- Job: holds the two bearing blocks in which an air cylinder swings, and fixes them to the side of a carriage. The cylinder balances a ram.
- Datum: the cylinder's horizontal trunnion axis, seen square to the carriage's side.
- Carriage: flat side with four M10 threads, 68 mm left and right, 60 mm above and below the datum.
- Bearing blocks: each 25 mm wide and 52 mm high, centred 78.7 mm left and right. Each has two M8 threads, 15 mm above and below the datum, in the face toward the carriage.
- The trunnion axis lies 70 mm in front of the blocks' seats.
- Load: 4.4 kN downward, shared by both blocks.
- Coolant mist; eight a year.

Both hole patterns are symmetrical about the trunnion axis, so the piece can be a plain rectangle: 6061 bar 25 mm thick, sawn, with milled holes, then painted.

It is 184 mm wide, just enough to back both blocks to their outer edges, and 160 mm high, which leaves 20 mm beyond the M10 rows.

The blocks' threads open toward the carriage, so their screws must come through from the back. Their heads are sunk 9 mm and the plate still lies flat on the carriage. 16 mm of metal remains under each head.

At the carriage's face the load has a lever of 95 mm: 4.4 kN x 95 mm = 418 Nm. The upper two M10 screws take about 418 / 0.12 / 2 = 1.7 kN each, far below their preload. Blocks and cylinder can be assembled on the plate at the bench.

The model, in CadQuery:

```python
"""Cylinder plate. The trunnion axis lies at y = 250, the carriage's face at z = 0."""

import cadquery as cq


def pair(half, middle=0):
    return (middle - half, middle + half)


def grid(xs, ys):
    return [(x, y) for x in xs for y in ys]


ALU = 25
CLEAR = {5: 5.5, 6: 6.6, 8: 9, 10: 11, 12: 13.5, 16: 17.5, 20: 22}
SINK = {6: 11, 8: 15, 10: 18}
BEAM_H = 260
BLOCK = (98, 60, 45)
SADDLE_Z = (-BLOCK[2], BEAM_H + BLOCK[2])
DECK = SADDLE_Z[1] + ALU
SIDE_BOLTS = grid(pair(68), (190, 310))
STOP_BOLTS = grid((0,), pair(15))
TRUNNION_UP = 300
ROD_OUT = 650
TRUNNION_W = 132
CYLINDER_PAD = pair(92)
TRUNNION_Y = (TRUNNION_W + ALU) / 2 + 0.2
TRUNNION_BOLTS = [(y, z) for y in pair(TRUNNION_Y) for _, z in STOP_BOLTS]
RAM_FOOT = {1: -700, 2: -1155, 3: -1155}
TRUNNION_Z = {k: z + ROD_OUT + TRUNNION_UP for k, z in RAM_FOOT.items()}


def cylinder_mount(low):
    return (
        cq.Workplane("XY")
        .box(CYLINDER_PAD[1] - CYLINDER_PAD[0], DECK - low, ALU, centered=False)
        .translate((CYLINDER_PAD[0], low, 0))
        .faces(">Z")
        .workplane(origin=(0, 0, 0))
        .pushPoints(SIDE_BOLTS)
        .hole(CLEAR[10])
    )


def make_cylinder_plate():
    return (
        cylinder_mount(TRUNNION_Z[1] - 80)
        .faces("<Z")
        .workplane(origin=(0, TRUNNION_Z[1], 0))
        .pushPoints(TRUNNION_BOLTS)
        .cboreHole(CLEAR[8], SINK[8], 8 + 1)
    )


result = make_cylinder_plate()
```
